Seals one end of a double-acting air piston; a second seal at the other end faces the opposite chamber.

- Tube bore: 25 mm, drawn smooth. Its mouth flares to 25.8 mm, and the seal must enter there without being cut.
- Piston groove: 19 mm across the floor, 3.5 mm wide, in one piece, so the seal is stretched over a 24 mm land.
- Pressure: 0.18 to 0.7 MPa from one side, 1.05 MPa at proof.
- Speed up to 500 mm/s, greased, up to 60 °C.
- Friction should be low, since thrust at low pressure is only 88 N.
- 4,000 a year.

Low friction and a tight seal at 0.18 MPa pull against each other. A solid ring needs a heavy squeeze at all times. A U-cup touches lightly by its lips, and the air itself spreads them as pressure rises. Since each seal works against one chamber, one pair of lips facing it is enough.

Free, the lips measure 25.6 mm outside and 18.4 mm inside. That is 3.6 mm of section in 3 mm of room, a squeeze of 17%. The notch between them is 1.7 mm deep, so they bend easily.

Once on the piston, the seal can be wider than the tube's 25.8 mm mouth. The groove floor pushes the inner lip out by 0.3 mm, and with nothing round it yet the outer lip follows, to as much as 19 + 2 × 3.6 = 26.2 mm. That is up to 0.2 mm too wide on each side, and pushed straight in, the seal that goes in lips first could be cut on the tube's edge. So every piston goes in through a smooth loading sleeve: centred on the tube's 26.4 mm outside and held against its end, it narrows from 27 to 25.4 mm and closes the lips before they reach the mouth. They leave it 0.2 mm clear of the tube's edge on each side. The sleeve is an assembly tool and comes off once the piston is in.

The heel is 24.2 mm across and stays off the tube. The seal is 3.2 mm long and lies free in its 3.5 mm groove.

Nitrile suits greased air at 60 °C and stretches over the land. It is compression moulded, with the mould parted at the end of the lips.

The model, in FreeCAD:

```python
"""Piston seal. A U-cup; its lips face the chamber."""

import FreeCAD as App
import Part
from FreeCAD import Vector

SEAL_SECTION = [(9.5, 0), (12.1, 0), (12.8, 3.2), (11.9, 3.2), (11.2, 1.5), (10.6, 1.5), (10.1, 3.2), (9.2, 3.2)]  # free; squeezed 17%; up to 26.2 over the lips on the piston, so it enters the tube through a loading sleeve


def half_section(points):
    """A closed outline of (radius, z), to be revolved."""
    outline = [Vector(r, 0, z) for r, z in points]
    return Part.Face(Part.makePolygon(outline + outline[:1]))


seal = half_section(SEAL_SECTION).revolve(Vector(0, 0, 0), Vector(0, 0, 1), 360)

result = seal
Part.show(result)
```
